Between a lead screw and the shuttle that it drives in a microplate stacker stands one block, which passes on up to 450 N in either direction when the drive stalls. It sits on the shuttle's 5 mm plate, where two M4 screws, 12 mm apart along the travel, come up from below and reach 7 mm above the plate. The screw is 8 mm thick with its axis 19 mm above the plate, and its brass nut has a barrel of 10.2 x 10 mm and a flange of 22 x 3.5 mm, held by two M3 screws 16 mm apart at the axis's height, which reach 6.5 mm past the flange; the yearly need is 500.

The nut's axis must be parallel to the plate and at the right height, so the base and the bore are machined in one solid piece. It is milled from 6061-T6 bar in two set-ups and anodised.

The block is 24 x 24 mm and 30 mm high, so the 22 mm flange is backed all round and just reaches the top. The bore is 10.4 mm and goes right through, for the barrel and then the screw.

At 450 N the block tries to tip about its lower edge with 450 x 19 = 8,550 N mm. The M4 screws lie 18 and 6 mm from that edge, so the far one takes 8,550 x 18 / (18² + 6²) = 430 N, which 7 mm of thread in aluminium holds easily.

The M4 threads are 9.1 mm deep and stop 4.7 mm below the bore. The M3 threads are 8 mm deep and leave 2.5 mm of wall to the block's sides.

CAD program (CadQuery, mm):

```python
"""Nut block. Heights count from the bench: the top of the shuttle's plate is at z = 63. The lead screw's axis runs along y at x = -46."""

import cadquery as cq

FLOOR_Z1 = 34  # top of the stacker's floor plate, which carries the shuttle's rail
RAIL_X = -46
RAIL_H = 24
SHUTTLE_Z0, SHUTTLE_Z1, Y_SCREW_Z = FLOOR_Z1 + RAIL_H, FLOOR_Z1 + RAIL_H + 5, 82
NUT_BLOCK = 24
NUT_FLANGE = 3.5
NUT_BORE = 10.4

DOWN = cq.Plane(origin=(RAIL_X, 0, SHUTTLE_Z0), xDir=(1, 0, 0), normal=(0, 0, -1))
SCREWS = {
    "Nut block screw": ("ISO10642 M4x12", cq.Workplane(DOWN).pushPoints([(0, -6), (0, 6)])),
    "Shuttle nut screw": ("ISO4762 M3x10", cq.Workplane("XZ", origin=(RAIL_X, -NUT_BLOCK / 2 - NUT_FLANGE, Y_SCREW_Z)).pushPoints([(-8, 0), (8, 0)])),
}
PITCH = {2: 0.4, 2.5: 0.45, 3: 0.5, 4: 0.7, 5: 0.8}


def screw_size(standard):
    kind, size = standard.split()
    return kind, *map(float, size.lstrip("M").split("x"))


def tap(name, past=3):
    """Threads for these screws, so many pitches past their tips."""
    standard, places = SCREWS[name]
    _, d, length = screw_size(standard)
    return places.circle(d / 2).extrude(-(length + past * PITCH[d]))


nut_bore = (
    cq.Workplane("XZ", origin=(RAIL_X, -NUT_BLOCK / 2, Y_SCREW_Z))
    .circle(NUT_BORE / 2)
    .extrude(-NUT_BLOCK)
)

result = (
    cq.Workplane("XY", origin=(RAIL_X, 0, SHUTTLE_Z1))
    .box(NUT_BLOCK, NUT_BLOCK, Y_SCREW_Z + 11 - SHUTTLE_Z1, centered=(True, True, False))
    .cut(nut_bore)
    .cut(tap("Nut block screw"))
    .cut(tap("Shuttle nut screw"))
)
```
